This part is one branch of a vacuum fitting in which six equal tubular branches meet at right angles. The datum is the point where their axes cross.

- Four neighbouring branches, each 152.4 mm outside with a 2.1 mm wall, lie at 90 degrees to this one and 90 degrees apart around it. A fifth lies opposite, on the same axis.
- The joints to the four neighbours must be permanent, gas-tight and free of pockets.
- The customer's stainless tube, 152.4 mm outside with a 2.11 mm wall, meets the outer end 152.4 mm from the datum. It is fused on square, without filler.
- A 130 mm probe must pass along the axis.
- The atmosphere presses from outside against full vacuum. A capped end adds 1.85 kN towards the datum.
- It is baked at 150 °C and carries nitrogen, argon and dry process exhaust.
- 1,200 are needed a year, without costly tooling.

Stock 304L tube, 152.4 × 2.1 mm, matches both the neighbours and the customer's tube, and its low carbon suits welding. The bore is 148.2 mm, well clear of the probe. A long tube of this size collapses at 2 × 186,000 / 0.91 × (2.1 / 152.4)³ = 1.07 MPa, about ten times the atmosphere, so the plain arm needs no ribs.

The inner end has four flat mitres at 45 degrees, on planes that pass through the datum. Each is the plane midway between this branch and a neighbour, so the two edges close over the whole wall and a single weld can fuse them without a pocket. The cuts leave four points, 100 mm from the outer end, and four valleys at 76.2 mm.

The mitres are milled on sawn tube with a plug in the bore to keep it round. Flat faces need no special cutter or forming die.

The outer end is square. A 0.2 mm chamfer on both edges removes the burr and leaves a 1.7 mm land to fuse.

The model, in build123d:

```python
"""Arm. A tube that stands on its weld end; its mitre planes meet in the centre of the cross."""

from build123d import *

TUBE_OD = 152.4  # square butt-weld ends for 6 inch tube, ASTM A269
WALL = 2.1  # the nearest stock to 0.083 inch (2.11)
BORE = TUBE_OD - 2 * WALL
CENTRE_TO_FACE = 152.4
EDGE_BREAK = 0.2  # takes the burr off a weld end, within a tenth of the wall
MITRES = 4  # one for each neighbouring arm
MITRE_ANGLE = 45
VALLEY = 180 / MITRES  # degrees round the tube from a point to the middle of a mitre
CENTRE = Vector(0, 0, CENTRE_TO_FACE)

with BuildPart() as arm:
    with BuildSketch():
        Circle(TUBE_OD / 2)
        Circle(BORE / 2, mode=Mode.SUBTRACT)
    extrude(amount=CENTRE_TO_FACE)
    chamfer(arm.edges().group_by(Axis.Z)[0], EDGE_BREAK)
    # The mitres close over the whole wall, so that no gas is trapped in a seam.
    for side in PolarLocations(0, MITRES, start_angle=VALLEY).locations:
        split(bisect_by=Plane(side * Pos(CENTRE) * Rot(Y=MITRE_ANGLE)), keep=Keep.BOTTOM)

result = arm.part
```
